- Two of these carry the optical head of a plate reader on its upright guide shafts, one on each; 400 a year.
- Datum: the shaft's axis, at the top face of the head's 10 mm base plate. The block stands on that plate, which has a 20 mm hole for the 16 mm shaft.
- It holds a ball bush, 28 mm outside and 70 mm long.
- An upright side plate of the head, 70 mm high, lies against it 22.5 mm from the axis, toward the head's middle.
- M4 screws hold it to both plates. Four come up through the base plate, at the corners of a 34 mm square round the axis, and reach 10 mm in. Four come through the side plate, 18 mm to either side of the axis, 30 and 60 mm up, and reach 8 mm in.
- The right one's top face, 75 mm up, is the head's upper stop. A 6 mm pin meets it 17 mm from the axis, toward the middle, with up to 490 N.
- The left one's top face is the target of the lift's home sensor. This 6 mm reflective infrared sensor looks down on it 17 mm from the axis, toward the middle, and is 1.5 mm away at the top of the travel.
- The optics, about 5.5 kg by estimate, hang 240 mm in front of the shafts: 5.5 x 9.81 x 0.24 = 13 N m, shared by both blocks.

Each bush takes half the tilting moment, 6.5 N m, or about 6.5 / 0.07 = 93 N at its ends. So the block supports it over its full 70 mm. A 5 mm top with a 21 mm hole stops the bush and clears the shaft by 2.5 mm. Below, the base plate's smaller hole keeps it in. Two M3 set screws hold it still.

The body is sawn from 45 mm square 6061 bar, because square corners leave room for screws beside a round bore. Four M4 threads in the foot keep 8 mm of metal to the bore. Four more in the side, 18 mm off the axis, run past the bore's 14 mm radius.

The stop pin lands between 14 and 20 mm from the axis, so it presses on solid wall and not on the thin top. A 14 x 44 mm window opens the outer side to the bush. The block stays bare, so the bore keeps its fit and the left one's top reflects the sensor's light.

CAD program (CadQuery, mm):

```python
"""Bearing block."""

import cadquery as cq

BLOCK_W = 45
BLOCK_H = 75
BUSH_D = 28
BUSH_L = 70
BUSH_SCREWS, WINDOW_Z, WINDOW, WINDOW_DEPTH = (14, 62), 36, (44, 14, 4.5), 11
BLOCK_BOLTS, BLOCK_SIDE_BOLTS, SIDE_BOLTS_Z = (34, 34), (36, 30), 45
PITCH = {3: 0.5, 4: 0.7, 5: 0.8, 6: 0.75, 8: 1.25, 12: 1}  # by thread size; only M4 is used here


def tapped(places, d, depth):
    """Blind threads, drilled three pitches deeper."""
    drill = round(d - PITCH[d], 1)
    drill_depth = depth + 3 * PITCH[d]
    hole = (
        cq.Workplane("XZ")
        .polyline([
            (0, 0),
            (d / 2, 0),
            (d / 2, depth),
            (drill / 2, depth),
            (drill / 2, drill_depth),
            (0, drill_depth + 0.3 * drill),
        ])
        .close()
        .revolve(360, (0, 0, 0), (0, 1, 0))
        .val()
    )
    return places.eachpoint(lambda loc: hole.moved(loc), useLocalCoordinates=True)


def make_block_blank():
    block = cq.Workplane("XY").rect(BLOCK_W, BLOCK_W).extrude(BLOCK_H).edges("|Z").fillet(1)
    block = block.cut(cq.Workplane("XY").circle(BUSH_D / 2).extrude(BUSH_L))
    block = block.cut(cq.Workplane("XY").circle(21 / 2).extrude(BLOCK_H))

    bottom = cq.Workplane("XY").rarray(*BLOCK_BOLTS, 2, 2)
    side = cq.Workplane("YZ", origin=(-BLOCK_W / 2, 0, SIDE_BOLTS_Z)).rarray(*BLOCK_SIDE_BOLTS, 2, 2)
    block = block.cut(tapped(bottom, 4, 12)).cut(tapped(side, 4, 10))

    screws = cq.Workplane("XZ").pushPoints([(0, z) for z in BUSH_SCREWS]).circle(3 / 2).extrude(BLOCK_W / 2)
    return block.cut(screws)


length, width, radius = WINDOW
window = (
    cq.Workplane("YZ", origin=(BLOCK_W / 2, 0, WINDOW_Z))
    .rect(width, length)
    .extrude(-WINDOW_DEPTH)
    .edges("|X")
    .fillet(radius)
)

result = make_block_blank().cut(window)
```
